- Upper shell of a scooter's luggage case; the scooter is also lifted by the handle on it.
- Datum: x from the centre plane, y rearward from the steering axis, z from the floor.
- Case: 350 × 350 mm in side view, y = 29–379, top z = 694, 116 mm wide. A matching base is glued on at z = 400.
- Handle: four 3.5 mm screws at x = 0, y = 96, 112, 284, 300.
- 8 mm locking bolts: from the front at x = −36, z = 608, tip y = 24; from the rear at x = 14, z = 486, tip y = 380.
- Frame faces beside the bolts: y = 18 and 386. Front side plates: x = ±50. Rear opening: x = ±20.5.
- Steering stem: 25 mm, upright at x = 0, y = 0. Its clamp, at z = 645–662.5, sweeps a radius of 25 mm.
- Two side lids, each on four hooks at y = 34.5 and 373.5, z = 414 and 624; they lift 6 mm off a 4.5 mm flange. 5 mm magnets steady them.
- Lifting: 510 N. Luggage: 5 kg.
- Rain; 20 a year.

The handle pulls at the top middle, while the bolts hold at the front and rear. The shell has to carry 510 N between them. Its walls are 3 mm, and two inner ribs, 2.5 mm thick and 20 mm deep, run under the top and down both ends to z = 462. They stiffen the path from the handle screws towards both bolts.

Two lugs at the front slide between the side plates, and one at the rear enters its opening, so they also guide the case sideways. The front lug at x = −36 and the rear lug have 8.4 mm holes for the 8 mm bolts.

Both sides are open, with a 4.5 mm flange round them. Notches in it let each lid's hooks pass when lifted and catch when lowered. Pockets 3 mm deep take the magnets, and a scoop behind each rim admits a finger.

PA12 printing forms the lugs, ribs and notches in one piece. A mould would need several slides, too much for 20 a year.

CAD program (CadQuery, mm):

```python
"""Case hood. The origin is the centre of the whole case, which lies at x = 0, y = 204, z = 519 in the brief; the axes point the same way."""

import cadquery as cq

WALL = 3
COLUMN_TOP = 632
REAR_TOP = 498
CASE_Y, CASE_Z, CASE_SIZE, CASE_R, CASE_HALF = 204, 519, 350, 42, 58
CASE_SPLIT = 400  # the shell is printed in two parts
RIM_W = 12
STEM_RELIEF = (6, 30, 600)  # y, radius and foot of the hollow behind the stem
HANDLE_Y = 198
HOOP_RIB_X, HOOP_RIB, HOOP_RIB_Z = 16, (2.5, 20), 462  # two ribs inside the shell lead the handle's pull down to both bolts: their thickness and depth, and their foot
PLATE_X = 50
BOLT_D = 8
CASE_BOLT_X, CASE_BOLT_OUT, LUG_X, LUG_Z = -36, 6, (26.5, PLATE_X - 0.5), 597
REAR_BOLT_X, REAR_BOLT_Z, REAR_LUG, REAR_LUG_FOOT = 14, 486, (20, 6.6, 18), (6, 470)  # the lug's half width, depth and height; under the bolt it reaches lower
HEAD_BEARING_Z = (276, 615)
BLOCK_BACK = 18
BLOCK_BOLT_DOWN = 7
CASE_FLANGE_T, CASE_MAGNETS = 4.5, [(y, z) for y in (-100, 100) for z in (-171, 171)] + [(-171, 0), (171, 0)]
LID_HOOK_Y, LID_HOOK_Z, LID_HOOK_H, LID_LIFT = (167.4, 171.6), (-105, 105), 8, 6
SCOOP_Z, SCOOP = 60, (26, 6, 9)  # behind the rim's rear edge: length, depth, width
HANDLE_SCREW_Y = (-102, -86, 86, 102)
SIDES = (1, -1)


def block(x, y, z):
    """A box between two values on each axis."""
    x, y, z = sorted(x), sorted(y), sorted(z)
    return cq.Workplane("XY", origin=(x[0], y[0], z[0])).box(x[1] - x[0], y[1] - y[0], z[1] - z[0], centered=False)


CASE_BOLT_Z = HEAD_BEARING_Z[1] - BLOCK_BOLT_DOWN


def case_block(half_width, by=0):
    """The case's rounded side view, drawn in by a margin and out to both sides."""
    size = CASE_SIZE - 2 * by
    return cq.Workplane("XY").box(2 * half_width, size, size).edges("|X").fillet(CASE_R - by)


def case_shell():
    half, flange, (long, deep, wide) = CASE_SIZE / 2, CASE_HALF - CASE_FLANGE_T, SCOOP
    relief_y, relief_r, relief_z = STEM_RELIEF[0] - CASE_Y, STEM_RELIEF[1], STEM_RELIEF[2] - CASE_Z
    lug_y, bolt_z = BLOCK_BACK + 0.5 - CASE_Y, CASE_BOLT_Z - CASE_Z
    (rib_t, rib_deep), rib_z, (lug_half, lug_deep, lug_high) = HOOP_RIB, HOOP_RIB_Z - CASE_Z, REAR_LUG
    rib_y, rib_r = half - WALL - rib_deep, CASE_R - WALL

    room = case_block(flange, WALL).union(case_block(70, RIM_W - 2))
    for side in SIDES:
        rib_x = side * HOOP_RIB_X - rib_t / 2
        opening = (
            cq.Workplane("YZ", origin=(rib_x, 0, 0))
            .polyline([
                (WALL - half, rib_z),
                (half - WALL, rib_z),
                (rib_y, rib_z + 2 * rib_deep),
                (rib_y, rib_y),
                (-rib_y, rib_y),
                (-rib_y, rib_z + 2 * rib_deep),
            ])
            .close()
            .extrude(rib_t)
            .edges("|X and >Z")
            .fillet(rib_r)
        )
        rib = block((rib_x, rib_x + rib_t), (-half, half), (rib_z, half)).cut(opening)
        room = room.cut(rib)
    room = room.cut(
        cq.Workplane("XY", origin=(0, relief_y, relief_z - WALL)).circle(relief_r + WALL).extrude(half - relief_z + WALL)
    )
    for side in SIDES:
        room = room.cut(block((side * (CASE_HALF - wide - WALL), side * CASE_HALF), (half - deep - WALL, half), (SCOOP_Z - long / 2 - WALL, SCOOP_Z + long / 2 + WALL)))

    shell = (
        case_block(CASE_HALF)
        .cut(room)
        .cut(cq.Workplane("XY", origin=(0, relief_y, relief_z)).circle(relief_r).extrude(half - relief_z))
    )
    # the lugs: one in the rear opening, two between the side plates
    for x, z in ((-lug_half, REAR_TOP - lug_high), REAR_LUG_FOOT):
        shell = shell.union(block((x, lug_half), (half - 1, half + lug_deep), (z - CASE_Z, REAR_TOP - CASE_Z)))
    shell = shell.cut(
        cq.Workplane("XZ", origin=(REAR_BOLT_X, half, REAR_BOLT_Z - CASE_Z)).circle((BOLT_D + 0.4) / 2).extrude(-lug_deep)
    )
    for side in SIDES:
        lug = (
            block((side * LUG_X[0], side * LUG_X[1]), (lug_y, 1 - half), (LUG_Z - CASE_Z, COLUMN_TOP - CASE_Z))
            .edges("|X and <Y and <Z")
            .fillet(2)
        )
        scoop = (
            block((side * (CASE_HALF - wide), side * 70), (half - deep, half + deep), (SCOOP_Z - long / 2, SCOOP_Z + long / 2))
            .edges("|X")
            .fillet(5)
        )
        magnets = (
            cq.Workplane("YZ", origin=(side * (CASE_HALF - 3), 0, 0))
            .pushPoints(CASE_MAGNETS)
            .circle(5.2 / 2)
            .extrude(side * 3)
        )
        shell = shell.union(lug).cut(scoop).cut(magnets)
        for end in SIDES:
            shell = shell.cut(block((side * (CASE_HALF - 8), side * 70), (end * (half - CASE_R - 1), end * (half - CASE_R)), (half - 0.8, half + 1)))  # seam
            for z in LID_HOOK_Z:  # a hook's neck rests on the notch's floor; lifted, its foot passes the notch
                shell = shell.cut(block((side * (flange - 1), side * 70), (end * 160, end * (LID_HOOK_Y[1] + 0.3)), (z, z + LID_HOOK_H + LID_LIFT)))
    case_bolt = (
        cq.Workplane("XZ", origin=(CASE_BOLT_X, lug_y, bolt_z))
        .circle((BOLT_D + 0.4) / 2)
        .extrude(-(CASE_BOLT_OUT + 1))
    )
    handle_screws = (
        cq.Workplane("XY", origin=(0, HANDLE_Y - CASE_Y, half - 5))
        .pushPoints([(0, y) for y in HANDLE_SCREW_Y])
        .circle(3.9 / 2)
        .extrude(5)
    )
    return shell.cut(case_bolt).cut(handle_screws)


hood = case_shell().cut(block((-100, 100), (-200, 200), (-200, CASE_SPLIT - CASE_Z)))

result = hood
```
